The battery of a survey boat is lifted out through a hatch 192 mm long and 300 mm wide, and this part covers it. From the hatch's centre, the neighbouring lids end 130 mm forward and begin 127 mm aft. The hatch frame below is about 404 mm wide, narrowing to 390 mm at the lid's fore end, with 15 mm edge radii, and its crown stands 78 mm above the body's seam at the fore end and 62 mm at the aft end. Its sponge seal works at 3.5 mm. It has M4 threads on the centreline 115 mm forward and 114 mm aft, and two more 3 mm forward of the hatch's centre, 175 mm out to each side. Two 15 mm square tubes, 280 mm long, will be bonded beneath to keep the part flat on the seal. It gets opened by hand at the waterside, in sun and spray; 25 a year.

The cover has to follow a curved hatch frame at a constant 3.5 mm, or the seal will leak at its loosest spot. A formed shell does that. I use ASA, drawn from 4 mm sheet to a mean of 3 mm, with an 18 mm outer edge radius, which leaves 15 mm inside to match the frame's.

The ends are routed to a length of 253 mm, which leaves 2 mm to each neighbouring lid. The sides reach down to 2.5 mm above the seam, so water runs off outside the frame and the lid doesn't land on the body before the seal is squeezed.

Four 4.5 mm holes match the threads, one near the middle of each side. So few screws are quick by hand, and the bonded tubes carry their pull along the seal between them.

CAD program (build123d, mm):

```python
"""Middle lid. The finished part has x aft, y to starboard and z up from the seam; the hatch's centre lies at x = -6.
The body's tables measure z from the boat's keels instead."""

from functools import cache
from typing import NamedTuple
from build123d import *

WALL = 3
COVE = 5  # inside radius where a wall meets its flange


class Form(NamedTuple):
    """A formed shell that stands on its rim. Each table has rows along x."""
    plan: tuple  # x, near side, far side at the rim
    crown: tuple  # x, height over the rim
    edge: tuple  # x, radius between wall and crown, lean of the wall
    corners: tuple  # radius in plan, forward and aft
    rake: tuple  # lean of the two end walls
    flanged: bool
    wall: float = WALL


BODY_RIM = 347
NOSE_X, STERN_X = -499, 597
BODY_HALF = ((NOSE_X, 50), (-418, 93), (-336, 135), (-240, 176), (-134, 202), (0, 209), (150, 208), (297, 204), (447, 200), (STERN_X, 196))
BODY_TOP = ((NOSE_X, 444), (-420, 478), (-336, 507), (-240, 530), (-134, 542), (-20, 543), (120, 535), (240, 523), (357, 509), (477, 495), (STERN_X, 481))
BODY_EDGE, BODY_LEAN, BODY_RAKE = 18, 0.035, (0.05, 0.06)
BODY = Form(tuple((x, -w, w) for x, w in BODY_HALF), tuple((x, z - BODY_RIM) for x, z in BODY_TOP),
            ((NOSE_X, BODY_EDGE, BODY_LEAN), (STERN_X, BODY_EDGE, BODY_LEAN)), (21, 21), BODY_RAKE, False)
SEAM_Z, SEAM_SLOPE = 462, 2  # the lids' lower edge rises aft, and the bay inside lies parallel to it
BAY = Pos(0, 0, SEAM_Z) * Rot(0, -SEAM_SLOPE, 0)
SEAMS = (-338, -135, 120, 456)
SEAM_GAP = 2
SHADOW_GAP = 5
LID_SCREWS = (((-325, -64), (-325, 64), (-252, -138), (-252, 138)), (), ((136, -113), (136, 0), (136, 113), (236, -172), (236, 172), (340, -170), (340, 170), (443, -113), (443, 0), (443, 113)))
FOOT_SCREWS = ((-147, -113), (-147, 0), (-147, 113))  # through the lidar bracket and the fore lid
THUMB_SCREWS = ((-121, 0), (108, 0), (-9, -175), (-9, 175))
LIDAR_GLAND = (-208, 112)
UP = Vector(0, 0, 1)
FAR = 2000


def curve(rows, x):
    """The rows' values at x, on a fair curve that never overshoots them."""
    def rate(i):
        return [(b - a) / (rows[i + 1][0] - rows[i][0]) for a, b in zip(rows[i], rows[i + 1])]

    def slope(i):
        if i in (0, len(rows) - 1):
            return rate(max(i - 1, 0))
        return [2 * p * q / (p + q) if p * q > 0 else 0 for p, q in zip(rate(i - 1), rate(i))]

    k = min(max(sum(row[0] <= x for row in rows) - 1, 0), len(rows) - 2)
    h = rows[k + 1][0] - rows[k][0]
    t = min(max((x - rows[k][0]) / h, 0), 1)
    past = x - rows[k][0] - t * h
    return [(1 + 2 * t) * (1 - t) ** 2 * a + t * (1 - t) ** 2 * h * p + t * t * (3 - 2 * t) * b + t * t * (t - 1) * h * q + past * (q if t else p)
            for a, b, p, q in zip(rows[k], rows[k + 1], slope(k), slope(k + 1))][1:]


def gradient(rows, x, column=0):
    return curve(rows, x + 0.5)[column] - curve(rows, x - 0.5)[column]


def stations(plan, corners, grow=0, ends=None):
    """For each side of a plan: its forward corner, its length and its aft corner, as (point, outward, x of the rows)."""
    sides = []
    for column, way in enumerate((-1, 1)):
        def at(x):
            out = Vector(-way * gradient(plan, x, column), way).normalized()
            return Vector(x, curve(plan, x)[column]) + out * grow, out, x

        turns = []
        for end, radius, aft in zip(ends or (plan[0][0] - grow, plan[-1][0] + grow), corners, (-1, 1)):
            x = end
            for _ in range(12):
                point, out, _ = at(x)
                x += end - aft * radius - (point - out * radius).X
            point, out, _ = at(x)
            normals = (out, (out + Vector(aft, 0)).normalized(), Vector(aft, 0))
            turns.append([(point + (n - out) * radius, n, x) for n in normals][::aft])
        first, last = turns[0][0][2], turns[1][0][2]
        count = round((plan[-1][0] - plan[0][0]) / 25)
        sides.append([turns[0], [at(first + (last - first) * k / count) for k in range(count + 1)], turns[1]])
    return sides


def ring_edges(ring):
    return [[Edge.make_three_point_arc(*bow), Edge.make_spline(side, parameters=list(range(len(side)))), Edge.make_three_point_arc(*stern)] for bow, side, stern in ring]


def ring_wire(ring):
    near, far = ring_edges(ring)
    return Wire([*near, Edge.make_line(ring[0][2][2], ring[1][2][2]), *far[::-1], Edge.make_line(ring[1][0][0], ring[0][0][0])])


def fan(a, b):
    """Five directions at even angles from a to b."""
    middle = (a + b).normalized()
    return [a, (a + middle).normalized(), middle, (middle + b).normalized(), b]


def profile(form, station, way, depth, skirt):
    """Points up the wall and over its edge at one station, on the skin that lies depth under the outer one."""
    point, out, x = station
    radius, lean = curve(form.edge, x)
    along = (x - form.plan[0][0]) / (form.plan[-1][0] - form.plan[0][0])
    rise = Vector(form.rake[0] * (1 - along) - form.rake[1] * along, -way * lean, 1)
    wall = (out - UP * out.dot(rise)).normalized()
    point += UP * form.wall * form.flanged
    centre = point - wall * radius
    crown = UP
    for _ in range(12):
        touch = centre + crown * radius
        crown = Vector(-gradient(form.crown, touch.X), 0, 1).normalized()
        centre += rise * (curve(form.crown, touch.X)[0] - touch.Z)
    edge = [centre + n * (radius - depth) for n in fan(wall, crown)]
    if not form.flanged:
        return [point - wall * depth + rise * (wall.Z * depth - skirt)] + edge
    cove = point + wall * COVE + rise * COVE * (1 - wall.Z)
    return [cove - n * (COVE + depth) for n in fan(UP, wall)] + edge


@cache
def skin(form, depth, skirt=0):
    """The faces of a shell's skin, lofted through rings, and the wire on which they stand."""
    grid = [[[profile(form, s, way, depth, skirt) for s in run] for run in side] for side, way in zip(stations(form.plan, form.corners), (-1, 1))]
    rings = [[[[points[k] for points in run] for run in side] for side in grid] for k in range(len(grid[0][0][0]))]
    wires = [ring_wire(ring) for ring in rings]
    bands = [wires[:-5]] * form.flanged + [wires[-6:-4], wires[-5:]]
    faces = [face for band in bands for face in Shell.make_loft(band, ruled=len(band) == 2).faces()]
    return faces + [Face.make_surface_from_curves(a, b) for a, b in zip(*ring_edges(rings[-1]))], wires[0]


def sewn(faces):
    solid = Solid(Shell(faces))
    return solid.fix()


def formed(form, trim=None, skirt=0):
    """The shell, one wall thick. trim: the outline of its flange."""
    (outer, outer_foot), (inner, inner_foot) = skin(form, 0, skirt), skin(form, form.wall, skirt)
    if not form.flanged:
        return sewn([*outer, *inner, Face(outer_foot, [inner_foot])])
    border = [Face.extrude(edge, UP * form.wall) for edge in trim.edges()]
    return sewn([*outer, *inner, *border, Face(trim, [inner_foot]), Face(Pos(0, 0, form.wall) * trim, [outer_foot])])


def as_body(shape):
    return Pos(0, 0, BODY_RIM) * shape


def top_z(x):
    return curve(BODY_TOP, x)[0]


def slab(x0, x1, z0=-FAR / 2, z1=FAR / 2, y0=-FAR / 2, y1=FAR / 2):
    return Solid.make_box(x1 - x0, y1 - y0, z1 - z0, Plane((x0, y0, z0)))


def facing(point, normal, x_dir=(0, 1, 0)):
    """A place whose z looks along normal."""
    normal = Vector(normal).normalized()
    x_dir = Vector(x_dir) - normal * normal.dot(Vector(x_dir))
    return Location(Plane(point, x_dir, normal))


def on_top(x, y):
    """On the body's top; x is measured in the bay."""
    world = x
    for _ in range(4):
        world += x - (BAY.inverse() * Pos(world, y, top_z(world))).position.X
    return facing((world, y, top_z(world)), (-gradient(BODY_TOP, world), 0, 1), (1, 0, 0))


LID_SPOTS = ([*LID_SCREWS[0], *FOOT_SCREWS], THUMB_SCREWS, LID_SCREWS[2])


def bore(places, d, depth, proud=1):
    """Cuts a hole at each place, from proud above it to depth below."""
    add([place * Solid.make_cylinder(d / 2, depth + proud, Plane((0, 0, -depth))) for place in places], mode=Mode.SUBTRACT)


def through(places, d):
    bore([place * Rot(0, 0, 60) for place in places], d, WALL + 2, 2)


def to_bay(shape):
    return BAY.inverse() * shape


def lid_bolts(k):
    return [on_top(*spot) for spot in LID_SPOTS[k]]


def lid_ends(k):
    return SEAMS[k] + SEAM_GAP / 2, SEAMS[k + 1] - SEAM_GAP / 2


k = 1

with BuildPart() as cover:
    add(to_bay(as_body(formed(BODY))))
    add(slab(*lid_ends(k), SHADOW_GAP / 2), mode=Mode.INTERSECT)
    through([to_bay(place) for place in lid_bolts(k)], 4.5)
    if k == 0:
        through([to_bay(on_top(*LIDAR_GLAND))], 16.5)

result = cover.part
```
